This piece joins a robot arm's foot to the four steel legs of a vehicle frame. Datum: the centre of the face under the arm, x along the vehicle.

- Arm foot: flange 340 mm across, with a pilot 199.6 mm in diameter and 5 mm deep.
- Its eight M12 screws stand on a 300 mm circle, at 26.5° from x and every 45° on. They reach 20 mm below the face.
- A 10 mm locating pin stands on the same circle at 94°.
- Four M6 posts for a deck stand on a 368 mm circle, at 45° and every 90° on.
- Legs: box tubes, 100 mm along x by 50 mm, centred at x ±150 and y ±190 mm. They are cut to suit this piece.
- Cables rise through the middle.
- Loads: 3,150 N m of tilt in any direction, and 3,150 N m about the vertical.
- 40 a year.

A flat S235 plate, laser-cut, does the whole job and welds straight onto the legs.

The tilt pulls on the worst screw with 4 x 3,150 / (8 x 0.3) = 5,250 N. At 20 mm thick, the plate gives each M12 screw 1.7 diameters of thread, over its full reach. Turning asks 3,150 / (8 x 0.15) = 2,625 N of grip at each screw, which clamping has to supply; the pin only sets the angle.

The outline is 400 x 460 mm with 20 mm corners. It ends flush with the legs along x and stands 15 mm past them across, which leaves a ledge for the weld.

The 200 mm bore centres the pilot with 0.4 mm of play and lets the cables up. Threads and pin hole are cut after welding, since the heat can pull the plate out of shape. It can bow the face under the arm too, so any gap under the foot is shimmed beside the screws before they are tightened.

The part in FreeCAD (millimetres):

```python
"""Pedestal plate."""

import math
import FreeCAD as App
import Part
from FreeCAD import Vector

YAW = 4
FOOT_PCD = 300
FOOT_PILOT = 200
PEDESTAL = (400, 460)
PEDESTAL_T = 20
FOOT_RING = 390


def sin(a):
    return math.sin(math.radians(a))


def cos(a):
    return math.cos(math.radians(a))


def circle_of(d, count, start=0):
    """Points (x, y) on a pitch circle."""
    return [(d / 2 * cos(start + 360 * k / count), d / 2 * sin(start + 360 * k / count)) for k in range(count)]


def holes(places, d, deep):
    """Cylinders to cut, down from z = 0 at each (x, y) place."""
    return [Part.makeCylinder(d / 2, deep, Vector(x, y, -deep)) for x, y in places]


width, height = PEDESTAL
plate = Part.makeBox(width, height, PEDESTAL_T, Vector(-width / 2, -height / 2, -PEDESTAL_T))
plate = plate.makeFillet(20, [e for e in plate.Edges if e.BoundBox.ZLength > PEDESTAL_T / 2])

cuts = holes([(0, 0)], FOOT_PILOT, PEDESTAL_T)
cuts += holes(circle_of(FOOT_PCD, 8, 22.5 + 90 + YAW), 12, PEDESTAL_T)
cuts += holes(circle_of(FOOT_PCD, 1, 90 + YAW), 10, PEDESTAL_T)
cuts += holes(circle_of(FOOT_RING - 22, 4, 45), 6, PEDESTAL_T)
plate = plate.cut(cuts)

result = plate
Part.show(result)
```
